In a robot's wrist, a crossed roller ring must be clamped by its outer ring, and a lip seal must sit just outside it. This part does both. The datum is the bearing's outer end face, positive outward.

- The bearing is 96 mm across. Only the part of its face beyond 92 mm diameter may be touched.
- The aluminium body has a 112 mm bore with a seat at −0.1 mm and eight M3 threads, 7.5 mm deep, on a 104 mm circle.
- Round the bearing the body has a recess for a 1 mm O-ring, 99.4 mm across and 0.65 mm deep.
- The seal is 85 × 95 × 5 mm.
- The forearm's cheek passes at 7.5 mm, turning.
- The wrist puts about 40 Nm of tilt and 350 N of thrust on the bearing.
- Coolant reaches the outside.
- Make 500 a year.

Only 7.5 mm lies between bearing and cheek, so the ring is 6.5 mm high and leaves 1 mm.

Its flat underside lands on the bearing and stands 0.1 mm off the body's seat, so the screws' pull goes into the bearing. The same face closes the O-ring's recess. The inner edge is 92 mm, the bearing's limit. A lip 1.5 mm thick there forms the floor of the 95 mm seal bore, which is 5 mm deep.

Eight M3 screws are sunk 3.2 mm, so no head meets the cheek. Tilt adds 4 × 40 / (8 × 0.104) = 190 N to the worst screw and thrust 44 N, which is little for an M3.

The outside is 111.84 mm. That play is harmless, because the fit centres only the lip seal. I choose C45, turned from tube and blackened, since aluminium would bend three times as far where the thin lip presses on the bearing.

The part in FreeCAD (millimetres):

```python
"""Seal carrier. The bearing's outer end face, the brief's datum, lies at z = 40; +z points outward."""

import math
import FreeCAD as App
import Part
from FreeCAD import Vector

LEAD_IN = 0.5
CLEARANCE = {3: 3.4, 4: 4.5, 5: 5.5, 6: 6.6, 8: 9, 10: 11, 12: 13.5}
COUNTERBORE = {3: 6, 4: 8, 5: 10, 6: 11, 8: 15, 10: 18, 12: 20}


def sin(degrees):
    return math.sin(math.radians(degrees))


def cos(degrees):
    return math.cos(math.radians(degrees))


def circle(pcd, count, start=0):
    return [(pcd / 2 * cos(start + 360 * k / count), pcd / 2 * sin(start + 360 * k / count)) for k in range(count)]


def turned(profile):
    """Revolves (radius, height) points about the z axis."""
    points = [Vector(r, 0, z) for r, z in profile]
    flat = Part.Face(Part.makePolygon(points + points[:1]))
    return flat.revolve(Vector(0, 0, 0), Vector(0, 0, 1), 360)


def clear(points, top, m, depth, sunk):
    """Clearance holes, counterbored."""
    tools = []
    for x, y in points:
        tools.append(Part.makeCylinder(CLEARANCE[m] / 2, depth + 2, Vector(x, y, top - depth - 1)))
        tools.append(Part.makeCylinder(COUNTERBORE[m] / 2, sunk + 1, Vector(x, y, top - sunk)))
    return tools


A5_SHOULDER = 32
ROLLER_RING = dict(bore=80, outer=96, width=8)
WRIST_SEAL = dict(bore=85, outer=95, width=5)
WRIST_SIDE = 46.5
ROLLER_TOP, ROLLER_SHOULDERS, CARRIER_D, CARRIER_SCREWS = A5_SHOULDER + ROLLER_RING["width"], (84, 92), 112, circle(104, 8, 22.5)


def chamfered(points, size=LEAD_IN):
    """Breaks the corners of a profile that are marked "c"; a number after the mark is the size."""
    out = []
    for before, p, after in zip([points[-1], *points], points, [*points[1:], points[0]]):
        if "c" in p:
            c = p[3] if len(p) > 3 else size
            out += [tuple(round(a + (b - a) * c / math.dist(p[:2], q[:2]), 3) for a, b in zip(p[:2], q[:2])) for q in (before, after)]
        else:
            out.append(p)
    return out


CARRIER_PLAY = 0.16  # its seat is milled, and centres only the lip seal
SEAL_CARRIER_PROFILE = chamfered([
    (ROLLER_SHOULDERS[1] / 2, ROLLER_TOP),
    ((CARRIER_D - CARRIER_PLAY) / 2, ROLLER_TOP, "c"),
    ((CARRIER_D - CARRIER_PLAY) / 2, WRIST_SIDE, "c", 0.3),
    (WRIST_SEAL["outer"] / 2, WRIST_SIDE, "c"),
    (WRIST_SEAL["outer"] / 2, WRIST_SIDE - WRIST_SEAL["width"]),
    (ROLLER_SHOULDERS[1] / 2, WRIST_SIDE - WRIST_SEAL["width"]),
])
SEAL_CARRIER_HOLES = clear(CARRIER_SCREWS, WRIST_SIDE, 3, WRIST_SIDE - ROLLER_TOP, 3.2)

result = turned(SEAL_CARRIER_PROFILE).cut(SEAL_CARRIER_HOLES)
Part.show(result)
```
